- Stiffens the corner between an upright arm and the saddle plate that it is welded to. Two such arms squeeze a film reel between them and lift it.
- Datum: the corner where the arm's outer face meets the saddle, on the saddle's centre line.
- Arm: 40 mm plate, square to the saddle. A 120 mm lifting hole is centred 245 mm up, 55 mm to one side.
- Saddle: 25 mm plate. The head of an M16 screw begins 184 mm out from the arm, on the centre line, and needs a key. Rows of M10 heads lie 46 mm to either side.
- Load: the reel pushes the arm outward with 6 kN, 560 mm above the saddle.
- Both arms and saddles are weldable structural steel, painted.
- 80 a year, for left and right hands.

The reel's push bends the arm outward, so the gusset stands on the outer side, where it is pressed into the corner. Up to its top it shares the load, and the bare arm above sees 6 × 0.39 = 2.3 kN m instead of 6 × 0.56 = 3.4 kN m at the saddle.

- It reaches 165 mm along the saddle, which leaves 19 mm before the M16 head, and 170 mm up the arm, 27 mm short of the lifting hole.
- A straight slope joins the two legs. Both toes are cut off 12 mm wide, so that the weld can run round them without burning a thin point away.
- The inner corner is cut off at 45°, 20 mm along each leg. Left square, it would foul the fillet weld that joins arm and saddle: on a fillet with legs of 15 mm the gusset would ride with both of its own legs 7.5 mm off their plates. The cut clears such a fillet by 3.5 mm.
- It is flame cut from 20 mm S355, the same steel as arm and saddle, and painted with them.
- Being flat and plain, it serves either hand.

CAD program (build123d, mm):

```python
"""Arm gusset."""

import math
from functools import cache
from build123d import *

def about(size, middle=0):
    return middle - size / 2, middle + size / 2


def face_plane(axis, span):
    return {"x": Plane.YZ.offset(min(span)), "y": Plane.XZ.offset(-max(span)), "z": Plane.XY.offset(min(span))}[axis]


def rounded(corners):
    """A sketch of a polygon; a third number rounds that corner."""
    ends = []
    for k, corner in enumerate(corners):
        here = Vector(*corner[:2])
        back, on = ((Vector(*corners[j % len(corners)][:2]) - here).normalized() for j in (k - 1, k + 1))
        radius, half = (corner[2] if len(corner) > 2 else 0), math.radians(back.get_angle(on)) / 2
        middle = here + (back + on).normalized() * (radius / math.sin(half) - radius) if radius else None
        ends.append((here + back * (radius / math.tan(half)), middle, here + on * (radius / math.tan(half))))
    return outlined(ends)


def outlined(ends):
    with BuildSketch() as flat:
        with BuildLine():
            for k, (first, middle, last) in enumerate(ends):
                if (first - ends[k - 1][2]).length > 1e-6:
                    Line(ends[k - 1][2], first)
                if middle is not None:
                    ThreePointArc(first, middle, last)
        make_face()
    return flat.sketch


def prism(axis, sketch, span, mode=Mode.ADD):
    plane = face_plane(axis, span)
    extrude(plane * sketch, amount=abs(span[1] - span[0]), dir=plane.z_dir, mode=mode)


@cache
def make_arm_gusset():
    with BuildPart() as gusset:
        prism("z", rounded([(20, 0), (165, 0), (165, 12), (12, 170), (0, 170), (0, 20)]), about(20))  # the inner corner clears the weld between arm and saddle
    return gusset.part


result = make_arm_gusset()
```
